Design the foot of a floor-mounted milling robot, 60 a year. Datum: floor z = 0, waist axis in the middle.

- Floor: twelve M20 studs on an 860 circle.
- Bought reducer on top: body 436, reaching down to z 220; flange 500, resting at z 295; sixteen M16 on 468.
- A cable sleeve, 85 across, turns on the axis and ends at z 188. The reducer's grease must stay out of the cable space below.
- Two panels, 250 × 200, on faces at x ±370, centre z 160; ten M6 each at y ±113, z 76 to 244. A tray 184 wide passes one opening.
- Loose stop pin, 44.45 × 259, at radius 308 and 60°, top at z 331. It is struck sideways at z 295 with 41 kN, rising to 54 kN as it hardens, and may bend 35° either way.
- Underside plate, 738 across and 3 thick, held by eight M5 on 714.
- On top of the flange, two M6 earth screws on 850. On top of the drum, an 8 mm gauge pin at radius 320 and 138°.
- Beyond radius 270, keep below z 290.

Overturning moment up to 24 kN m, for which the reducer's main bearings are rated; drive torque 9,000 N m. Chips and mist.

The piece is a large hollow drum with a shelf and a well inside, so at this volume I sand cast it in iron and mill only the foot, the reducer's seat and the small faces.

- The flange is 920 across and 26 thick under the nuts. Overturning pulls a stud with at most 4 × 24,000 / (12 × 0.86) = 9.3 kN.
- The drum is 720 across with a 14 mm wall, which leaves the middle free for cables.
- A shelf at z 200 to 211 closes the grease room. Its 110 bore takes a lip seal for the sleeve.
- The pin stands in a socket 45 wide and 100 deep. Above it a well widens to 204 × 60, so the pin can bend either way. A web ties the well to the reducer's seat.
- The panel openings are 196 × 164, so the tray passes.
- A drain leads out of the pin's socket.

The part in build123d (millimetres):

```python
"""Base."""

import math
from collections import namedtuple
from functools import cache
from build123d import *

STOCK = 4  # machining stock on castings
CLEAR = {3: 3.4, 4: 4.5, 5: 5.5, 6: 6.6, 8: 9, 10: 11, 12: 13.5, 16: 17.5, 20: 22}  # ISO 273, medium
PITCH = {3: 0.5, 4: 0.7, 5: 0.8, 6: 1, 8: 1.25, 10: 1.5, 12: 1.75, 16: 2, 20: 2.5}
TAP_DRILL = {3: 2.5, 4: 3.3, 5: 4.2, 6: 5, 8: 6.8, 10: 8.5, 12: 10.2, 16: 14, 20: 17.5}
THROUGH = 3  # how far a tap runs past a through hole
EDGE_BREAK = 0.5
DRAIN = 8  # holes that hold the castings on the machine, and then drain them or are capped
RING_STEP = (5.4, 1.5)  # round a pilot: room for an O-ring of cord 2, squeezed by a quarter
ZERO_PIN = 8  # at the zero of an axis, the pins of its mastering gauge enter a reamed hole in each of the two links
CENTRE = ((0, 0),)


def polar(r, degrees, at=(0, 0)):
    return (at[0] + r * math.cos(math.radians(degrees)), at[1] + r * math.sin(math.radians(degrees)))


def circle_of(d, count, start=0, at=(0, 0), step=None):
    return tuple(polar(d / 2, start + k * (step or 360 / count), at) for k in range(count))


def corners(w, h, at=(0, 0)):
    return tuple((at[0] + i * w / 2, at[1] + j * h / 2) for i, j in ((1, 1), (-1, 1), (-1, -1), (1, -1)))


def shifted(points, at, turn=0):
    c, s = polar(1, turn)
    return tuple((at[0] + u * c - v * s, at[1] + u * s + v * c) for u, v in points)


Reducer = namedtuple("Reducer", "flange_d body_d out_d length case flange case_bolts case_screw out_bolts out_screw input_d bore input dowel")
WAIST_MOTOR_ANGLE = 135
WAIST = Reducer(500, 436, 400, 145, (-10, -140), (-40, -70), circle_of(468, 16, 11.25), 16,
                circle_of(320, 12, WAIST_MOTOR_ANGLE + 48, step=24), 16, 130, 94, (18, -145), circle_of(320, 1, WAIST_MOTOR_ANGLE + 180))
WAIST_SEAL = (85, 110, 12)
FLANGE_D, FLANGE_T, DRUM_D, DRUM_H, BASE_WALL = 920, 28, 720, 285, 14
ANCHORS = circle_of(860, 12)  # M20 floor anchors
WAIST_FACE = 365  # output face of reducer 1
BASE_SEAT = WAIST_FACE + WAIST.flange[1]
PANEL_X = 372
PANEL_Z = 160
PANEL_W = 250
PANEL_H = 200
PANEL_BOLTS = tuple((y, PANEL_Z + z) for y in (-113, 113) for z in (-84, -42, 0, 42, 84))
WINDOW_W, WINDOW_H, GASKET_T = 196, 164, 2
BASE_EARTHS = circle_of(850, 2, 163, step=7)
PAN_Z, PAN_T = 200, 11  # floor of the waist's grease room
GLIDE_D, GLIDE_RECESS, GLIDE_BOLTS = 738, 7, circle_of(714, 8, 22.5)  # the cables' loose turn lies on this plate
FOOT_DRAIN = ((150, 330), (332, 330))
STOP_R = 308
STOP_ANGLE = 60
STOP_BORE = 45
STOP_SOCKET = 100
WELL_DEPTH, WELL_MOUTH, WELL_FOOT = 110, (204, 60), (64, 55)
WELL_FLOOR = DRUM_H - WELL_DEPTH
STOP_AT, WAIST_ZERO = polar(STOP_R, STOP_ANGLE), circle_of(640, 1, 138)
UP = (Align.CENTER, Align.CENTER, Align.MIN)
Facing = namedtuple("Facing", "side level d inner points stock", defaults=(0, CENTRE, STOCK + 1))
Pad = namedtuple("Pad", "side level w h points stock", defaults=(CENTRE, STOCK + 1))
Bore = namedtuple("Bore", "side level d depth inner points lead", defaults=(0, CENTRE, 1))
Rim = namedtuple("Rim", "side level d points arc", defaults=(CENTRE, (0, 360)))  # the broken edge round a face
Keyseat = namedtuple("Keyseat", "side level width depth points")
Drilled = namedtuple("Drilled", "side level d depth points flat", defaults=(False,))
Tapped = namedtuple("Tapped", "side level size depth points fine", defaults=(0,))
Reamed = namedtuple("Reamed", "side level d depth points")
PAD_CORNER = 10
REAM_STOCK, REAM_RUN_OUT = 0.2, 0.5  # the drill before a reamer is so much thinner, and goes so much deeper


def spot(side, level, point=(0, 0), turn=0):
    """A place on a face, with z pointing out of it; turn is counted from the first to the second of the other axes."""
    axis, sign = "XYZ".index(side[1]), 1 if side[0] == "+" else -1

    def spread(pair, along):
        return (*pair[:axis], along, *pair[axis:])

    return Plane(spread(point, level), spread(polar(1, turn), 0), spread((0, 0), sign)).location


def spots(side, level, points, frame=Location()):
    return [frame * spot(side, level, point) for point in points]


def outline(points):
    """A polygon; a third number rounds that corner."""
    area = sum(a[0] * b[1] - a[1] * b[0] for a, b in zip(points, [*points[1:], points[0]]))
    with BuildSketch() as sketch:
        Polygon(*[p[:2] for p in (points if area > 0 else points[::-1])], align=None)
        for u, v, radius in (p for p in points if len(p) > 2):
            fillet(sketch.vertices().sort_by_distance((u, v, 0))[0], radius)
    return sketch.sketch


def turned(profile, place=None):
    """A profile of (radius, z), revolved about z."""
    with BuildPart() as body:
        with BuildSketch(Plane.XZ):
            add(outline(profile))
        revolve(axis=Axis.Z)
    return place * body.part if place else body.part


def slab(axis, span, points, edge=0):
    """An outline on the other two axes, drawn along that axis over span, with rounded edges."""
    side = {"X": "+X", "Y": "-Y", "Z": "+Z"}[axis]
    plane = Plane(spot(side, max(span) if axis == "Y" else min(span)))
    with BuildPart() as body:
        with BuildSketch(plane):
            add(outline(points))
        extrude(amount=abs(span[1] - span[0]))
        if edge:
            ends = body.faces().filter_by(plane)
            fillet([e for face in ends for e in face.edges()], edge)
    return body.part


def barrel(axis, span, d, at=(0, 0), edge=0):
    """A cylinder along that axis over span."""
    with BuildPart() as body:
        with Locations(spot("+" + axis, min(span), at)):
            Cylinder(d / 2, abs(span[1] - span[0]), align=UP)
        if edge:
            fillet(body.edges().filter_by(GeomType.CIRCLE), edge)
    return body.part


def rounded(w, h, radius, at=(0, 0), turn=0):
    return [(*p, radius) for p in shifted(corners(w, h), at, turn)]


def tap_pitch(feature):
    return feature.fine or PITCH[feature.size]


def tap_drill(feature):
    return feature.size - feature.fine if feature.fine else TAP_DRILL[feature.size]


def tap_drill_depth(feature):
    return feature.depth + 4.5 * tap_pitch(feature)


def port(side, level, wall, points):
    """For a taper plug DIN 906 M10 x 1."""
    return Tapped(side, level, 10, wall + THROUGH, points, 1)


def cutter(f):
    """What one feature takes away, at the origin, with the tool above it."""
    with BuildPart() as cut:
        if isinstance(f, Facing):
            add(turned([(f.inner / 2, 0), (f.d / 2, 0), (f.d / 2, f.stock), (f.inner / 2, f.stock)]))
        elif isinstance(f, Pad):
            add(slab("Z", (0, f.stock), rounded(f.w, f.h, PAD_CORNER)))
        elif isinstance(f, Bore):
            mouth = [(f.d / 2, -f.lead), (f.d / 2 + f.lead, 0)] if f.lead else [(f.d / 2, 0)]
            add(turned([(f.inner / 2, -f.depth), (f.d / 2, -f.depth), *mouth, (f.inner / 2, 0)]))
        elif isinstance(f, Rim):
            with BuildSketch(Plane.XZ.rotated((0, 0, f.arc[0]))):
                add(outline([(f.d / 2 - 2 * EDGE_BREAK, EDGE_BREAK), (f.d / 2 + EDGE_BREAK, -2 * EDGE_BREAK), (f.d / 2 + EDGE_BREAK, EDGE_BREAK)]))
            revolve(axis=Axis.Z, revolution_arc=f.arc[1] - f.arc[0])
        elif isinstance(f, Drilled):
            add(turned([(0, -f.depth - (0 if f.flat else 0.3 * f.d)), (f.d / 2, -f.depth), (f.d / 2, 0), (0, 0)]))
        elif isinstance(f, Reamed):
            core, deep = (f.d - REAM_STOCK) / 2, f.depth + REAM_RUN_OUT
            add(turned([(0, -deep), (core, -deep), (core, -f.depth), (f.d / 2, -f.depth), (f.d / 2, 0), (0, 0)]))
        else:
            core, deep = tap_drill(f) / 2, tap_drill_depth(f)
            add(turned([(0, -deep - 0.6 * core), (core, -deep), (core, -f.depth), (f.size / 2, -f.depth), (f.size / 2, 0), (0, 0)]))
    return cut.part


def cutters(f):
    """What one feature takes away, in its places."""
    if isinstance(f, Keyseat):
        a, b = f.points
        turn = math.degrees(math.atan2(b[1] - a[1], b[0] - a[0]))
        with BuildPart() as seat:
            with BuildSketch(Plane(spot(f.side, f.level, ((a[0] + b[0]) / 2, (a[1] + b[1]) / 2), turn))):
                SlotCenterToCenter(math.dist(a, b), f.width)
            extrude(amount=-f.depth)
        return [seat.part]
    tool = cutter(f).solid()
    return [place * tool for place in spots(f.side, f.level, f.points)]


def machined(blank, features):
    """The blank with its faces and seats cut, then its holes."""
    with BuildPart() as piece:
        add(blank)
        for kinds in ((Facing, Pad), (Bore, Keyseat), Rim, (Drilled, Tapped, Reamed)):
            if tools := [tool for f in features if isinstance(f, kinds) for tool in cutters(f)]:
                add(tools, mode=Mode.SUBTRACT)
    return piece.part


def stop_well(wall):
    """The room in which the waist's stop pin bends, with that wall round it."""
    with BuildPart() as well:
        for z, (length, width) in ((WELL_FLOOR - wall, WELL_FOOT), (DRUM_H, WELL_MOUTH)):
            with BuildSketch(Plane(spot("+Z", z, polar(STOP_R - 3, STOP_ANGLE), STOP_ANGLE + 90))):
                RectangleRounded(length + 2 * wall, width + 3 * wall, 26)
        loft(ruled=True)
    return well.part


def stop_core():
    """The pin's socket as it is cast, to be drilled out."""
    return barrel("Z", (WELL_FLOOR - STOP_SOCKET, WELL_FLOOR), STOP_BORE - 2 * STOCK, STOP_AT)


@cache
def base_outside():
    r, drum = FLANGE_D / 2, DRUM_D / 2
    with BuildPart() as body:
        add(turned([(0, -STOCK), (r, -STOCK), (r - 1, FLANGE_T, 4), (drum + 2, FLANGE_T, 10), (drum - 4, DRUM_H, 6),
                    (268, DRUM_H, 5), (260, BASE_SEAT + STOCK), (0, BASE_SEAT + STOCK)]))
        with BuildSketch(Plane.XY.offset(FLANGE_T - 2)):  # bosses for the connector plate and the service cover
            RectangleRounded(2 * (PANEL_X - GASKET_T), PANEL_W + 18, 8)
        extrude(amount=PANEL_Z + PANEL_H / 2 + 10 - FLANGE_T)
        add([stop_well(0), stop_core()], mode=Mode.SUBTRACT)
    return body.part


@cache
def base_room():
    """The cable room, and over it the waist's grease room."""
    inner, mouth, floor = DRUM_D / 2 - BASE_WALL, WAIST.body_d / 2 - STOCK, PAN_Z + PAN_T
    with BuildPart() as room:
        add(turned([(0, -50), (inner + 3, -50), (inner - 4, DRUM_H - 20, 12), (253, DRUM_H - 20, 8), (251, 242, 6), (235, 234, 6), (234, PAN_Z, 12), (76, PAN_Z, 6),
                    (66, PAN_Z - 8, 3), (41, PAN_Z - 8), (41, floor + STOCK), (64, floor + STOCK), (68, floor, 3), (mouth + 9, floor, 4), (mouth + 9, 240, 4), (mouth, 248),
                    (mouth - 2, BASE_SEAT + 40), (0, BASE_SEAT + 40)]))
        add([stop_well(BASE_WALL), slab("Z", (245, DRUM_H), rounded(40, 130, 8, polar(245, STOP_ANGLE), STOP_ANGLE))], mode=Mode.SUBTRACT)  # the well is tied to the reducer's seat
        add(slab("Z", (WELL_FLOOR - STOP_SOCKET - 22, WELL_FLOOR + 12), rounded(112, 100, 30, polar(STOP_R + 12, STOP_ANGLE), STOP_ANGLE), 8), mode=Mode.SUBTRACT)  # the stop pin's socket
        add([slab("X", (way * (inner - 30), way * (PANEL_X + 40)), rounded(WINDOW_W, WINDOW_H, 8, (0, PANEL_Z))) for way in (1, -1)])
    return room.part


BASE_JIG = [Drilled("+Z", DRUM_H, DRAIN, 24, circle_of(620, 6, 30))]
BASE_CUTS = [
    Facing("-Z", 0, FLANGE_D + 4, DRUM_D - 40),
    Bore("-Z", 0, GLIDE_D + 2, GLIDE_RECESS, DRUM_D - 40, lead=0),
    Keyseat("-Z", 0, 10, 3, FOOT_DRAIN),
    Tapped("-Z", GLIDE_RECESS, 5, 10, GLIDE_BOLTS),
    Drilled("-Z", 0, CLEAR[20], FLANGE_T + 2, ANCHORS),
    Facing("+Z", BASE_SEAT, 532, WAIST.body_d - 20),
    Bore("+Z", BASE_SEAT, WAIST.body_d, 53, WAIST.body_d - 44, lead=0),
    Bore("+Z", BASE_SEAT, WAIST.body_d + RING_STEP[0], RING_STEP[1], WAIST.body_d - 36, lead=0),
    Facing("+Z", PAN_Z + PAN_T, 140, 70),
    Bore("+Z", PAN_Z + PAN_T, WAIST_SEAL[1], WAIST_SEAL[2], 60),
    Bore("+Z", PAN_Z + PAN_T - WAIST_SEAL[2], WAIST_SEAL[0] + 5, 8, 50, lead=0),
    Facing("+Z", FLANGE_T - 2, 42, 0, ANCHORS + BASE_EARTHS, 3),
    Reamed("+Z", DRUM_H, ZERO_PIN, 12, WAIST_ZERO),
    Tapped("+Z", BASE_SEAT, 16, 31, WAIST.case_bolts),
]
BASE_DRAIN = port("-Z", PAN_Z, PAN_T, ((200, 0),))  # reached through the service cover
BASE_TAPS = [BASE_DRAIN, Tapped("+Z", FLANGE_T - 2, 6, 15, BASE_EARTHS), Drilled("+Z", WELL_FLOOR, STOP_BORE, STOP_SOCKET, (STOP_AT,))]
WELL_DRAIN_AT, WELL_DRAIN = Rot(0, 0, STOP_ANGLE) * spot("+X", DRUM_D / 2 + 1, (0, WELL_FLOOR - STOP_SOCKET - 9)), Drilled("+Z", 0.5, DRAIN, DRUM_D / 2 - STOP_R, CENTRE)
BASE_PANELS = [Tapped(side, x, 6, 15, PANEL_BOLTS) for side, x in (("-X", GASKET_T - PANEL_X), ("+X", PANEL_X - GASKET_T))]

with BuildPart() as base:
    add(machined(base_outside() - base_room(), BASE_JIG + BASE_CUTS + BASE_PANELS + BASE_TAPS))
    add([WELL_DRAIN_AT * tool for tool in cutters(WELL_DRAIN)], mode=Mode.SUBTRACT)

result = base.part
```
